A robot's wheel needs a connection to its gearmotor. Distances run outward from the gearhead's face, in mm.

- Shaft: Ø3, with a flat that leaves 2.5, from 1 out to its end at 10.5.
- Fixed motor housing: ends at 1.8.
- Wheel disc: plastic, from 7.3 to 10.3, with a Ø6.6 centre hole and two holes for M2.5 screws, 7 either side of the axis. The screws reach 4.5 past the disc's inner face.
- Wheel bore behind the disc: Ø21.5.

Peak torque is 0.15 N m in both directions, with frequent reversals. The wheel has to run true and come off without disturbing the shaft joint. Quantity: two a year.

Only 5.5 mm is free between the fixed housing and the wheel disc, so the hub is a flat flange, 20 mm across and 5 mm thick, with a boss that goes on through the disc. The boss does two jobs. It lengthens the bore to 8.7 mm, of which the shaft fills 8.2, and its 6.5 mm outside centres the wheel in the 6.6 mm hole.

I turn it from 6061 aluminium: light, and it takes small threads that have to hold through reversals. The bore is reamed to 3.02 mm, with a chamfer where the shaft enters.

A radial M2.5 set screw in the middle of the flange bears on the shaft's flat. The two M2.5 threads for the wheel sit at 90 degrees to it, so the holes don't meet. At peak torque each wheel screw takes 0.15 / 0.014 = 11 N. The wheel comes off with those two screws, and the set screw stays tight. All three screws have a nylon locking patch, because reversals would work plain ones loose in aluminium.

CAD program (FreeCAD, mm):

```python
"""Hub. z = 0 is the flange's inner face, 2.3 mm out from the gearhead's face, and z runs outward."""

import FreeCAD as App
import Part
from FreeCAD import Vector

LEAD_IN = 0.3
SET_M = 2.5  # set screw
HUB_D, HUB_T, BOSS_D, BOSS_H = 20, 5, 6.5, 3.7
WHEEL_SCREW_R = 7
MOTOR_SHAFT = 3
HUB_BORE = MOTOR_SHAFT + 0.02


def bore(part, start, way, d, depth):
    """Cuts a flat-bottomed hole in the part that is being built."""
    return part.cut(Part.makeCylinder(d / 2, depth, Vector(*start), Vector(*way)))


def lead_in(part, start, way, d):
    """Chamfers the mouth of a bore."""
    return part.cut(Part.makeCone(d / 2 + LEAD_IN, d / 2, LEAD_IN, Vector(*start), Vector(*way)))


hub = Part.makeCylinder(HUB_D / 2, HUB_T)
hub = hub.fuse(Part.makeCylinder(BOSS_D / 2, HUB_T + BOSS_H)).removeSplitter()
rims = [
    e for e in hub.Edges
    if isinstance(e.Curve, Part.Circle) and (e.Curve.Radius > HUB_D / 4 or e.CenterOfMass.z > HUB_T + 1)
]
hub = hub.makeChamfer(LEAD_IN, rims)
hub = bore(hub, (0, 0, 0), (0, 0, 1), HUB_BORE, HUB_T + BOSS_H)
hub = lead_in(hub, (0, 0, 0), (0, 0, 1), HUB_BORE)
for y in (-WHEEL_SCREW_R, WHEEL_SCREW_R):
    hub = bore(hub, (0, y, 0), (0, 0, 1), 2.5, HUB_T)
hub = bore(hub, (0, 0, HUB_T / 2), (1, 0, 0), SET_M, HUB_D)

result = hub
Part.show(result)
```
